- Closes the gearbox of a robot vacuum's side brush and carries its motor.
- Datum: the brush's axis at the chassis floor; heights go up from there.
- Two steel pins, 2 mm thick, stand 15 mm from the axis at -120 and -60 degrees, with tops at 22.9 mm. This part steadies them.
- Gears: 24.7 mm across on the pins, with top faces at 20.8 mm (-120 degrees) and 16.6 mm (-60 degrees); 23.6 mm across on the axis. They need 0.2 mm of end play.
- Motor: on the axis, face at 24 mm, shaft down; 6.4 mm boss, 1.8 high; two M2 threads 8.5 mm from the axis.
- Chassis: a flat step 3.4 mm high round the gears; three screw towers, 22 mm high, at (21, 2), (-21, 2) and (0, 19.8), for 2.6 mm screws.
- Load: 0.1 N m at the brush, about 9 N on the -60 degree pin.
- Must keep hair out and grease in. 120,000 a year.

Three gears of similar size at the corners of a triangle suggest a three-lobed cup. Each lobe has a 15 mm radius at its foot, which leaves about 1 mm round the largest gears. The rim stands on the chassis step and closes the box.

It is moulded in ABS. The wall is 1.4 mm at the foot and thickens toward the 2 mm top plate as the draft requires. The mould parts at the top plate and needs no slides.

The motor sits on the plate, with a 6.5 mm hole for its boss and two for its screws. Two bosses hang from the plate to 21.0 and 16.8 mm, 0.2 mm above their gears. Their blind holes take the pins' upper ends, so both pins are held at two ends and trapped without a press fit.

Three flat ears lie on the towers. Their screws hold down the cup, and with it the pins and the motor.

The part in CadQuery (millimetres):

```python
"""Brush case."""

import math
import cadquery as cq

WALL = 2.0
DRAFT = 0.7
CLEAR = 2.9
LEAD_IN = 0.3
PIN_PLAY = 0.04
FLOOR = 11
FINE = 0.5
PINION = 12
WHEEL = 48
STAGE = FINE * (PINION + WHEEL) / 2
GEAR_PIN = 2
PIN_BOSS = 4.5
END_PLAY = 0.2
BRUSH_PIN = (2.9, 20)
FIRST_AT = (3.2, 11.7)
SECOND_AT = (7.4, 17.4)
MOTOR_BOSS = 6.4
MOTOR_SCREW = 8.5
BRUSH_SEAT = 24
BRUSH_CASE_R = 15
BRUSH_FIRST, BRUSH_SECOND = -120, -60  # bearings of the two pins
BRUSH_EARS = [(21, 2), (-21, 2), (0, 19.8)]
BRUSH_ROOF = 12.4
SIDES = (1, -1)  # SIDES: the motor's two screws, on opposite sides of the axis


def polar(r, bearing, x=0, y=0):
    return x + r * math.cos(math.radians(bearing)), y + r * math.sin(math.radians(bearing))


def lean(height, draft=DRAFT):
    return abs(height) * math.tan(math.radians(draft))


def bore(at, d, mouth, end):
    """A round hole with a lead-in at its mouth."""
    way = math.copysign(1, end - mouth)
    side = [(0, mouth), (d / 2 + LEAD_IN, mouth), (d / 2, mouth + way * LEAD_IN), (d / 2, end), (0, end)]
    return cq.Workplane("XZ", origin=(*at, 0)).polyline(side).close().revolve(360, (0, 0, 0), (0, 1, 0))


def post(at, d, root, tip):
    """A drafted round boss or core, d across at its tip."""
    cone = cq.Solid.makeCone(
        d / 2 + lean(tip - root), d / 2, abs(tip - root), cq.Vector(*at, root), cq.Vector(0, 0, math.copysign(1, tip - root))
    )
    return cq.Workplane(obj=cone)


def hull(circles, z, grow=0.0):
    """The belt round circles (x, y, r), which are listed anticlockwise."""
    following = circles[1:] + circles[:1]
    ways = [
        math.degrees(math.atan2(b[1] - a[1], b[0] - a[0]) - math.acos((a[2] - b[2]) / math.dist(a[:2], b[:2])))
        for a, b in zip(circles, following)
    ]

    def on(c, way):
        return polar(c[2] + grow, way, c[0], c[1])

    belt = cq.Workplane("XY", origin=(0, 0, z)).moveTo(*on(circles[0], ways[-1]))
    for k, c in enumerate(circles):
        come, go = ways[k - 1], ways[k - 1] + (ways[k] - ways[k - 1]) % 360
        belt = belt.threePointArc(on(c, (come + go) / 2), on(c, go)).lineTo(*on(following[k], go))
    return belt.close()


def tub(circles, root, tip, grow=0.0):
    """A drafted body or core on such a belt, which it has at its tip."""
    belts = [hull(circles, root, grow + lean(tip - root)).val(), hull(circles, tip, grow).val()]
    return cq.Workplane(obj=cq.Solid.makeLoft(belts, True))


BRUSH_PINS = [polar(STAGE, BRUSH_FIRST), polar(STAGE, BRUSH_SECOND)]
BRUSH_LOBES = [(*p, BRUSH_CASE_R) for p in [(0, 0), *BRUSH_PINS]]
BRUSH_STEP = BRUSH_ROOF + WALL - FLOOR

under = BRUSH_SEAT - WALL
ends = [BRUSH_SEAT - at[0] + END_PLAY for at in (FIRST_AT, SECOND_AT)]

case = tub(BRUSH_LOBES, BRUSH_SEAT, BRUSH_STEP)
for x, y in BRUSH_EARS:
    case = case.union(hull([(x, y, 3.8), (x / 2, y / 2 - 2, 6)], under).extrude(WALL))
case = case.cut(tub(BRUSH_LOBES, BRUSH_STEP, under, -1.4 - lean(under - BRUSH_STEP)))

for p, z in zip(BRUSH_PINS, ends):
    case = case.union(post(p, PIN_BOSS, under, z))
for p, z in zip(BRUSH_PINS, ends):
    case = case.cut(bore(p, GEAR_PIN + PIN_PLAY, z, sum(BRUSH_PIN) + 0.1))

roof = cq.Workplane("XY", origin=(0, 0, under))
screws = [polar(s * MOTOR_SCREW, BRUSH_FIRST + 90) for s in SIDES]
case = (
    case.cut(roof.pushPoints(BRUSH_EARS).circle(CLEAR / 2).extrude(WALL))
    .cut(bore((0, 0), MOTOR_BOSS + 0.1, BRUSH_SEAT, under))
    .cut(cq.Workplane("XY", origin=(0, 0, under)).pushPoints(screws).circle(2.3 / 2).extrude(WALL))
)

result = case
```
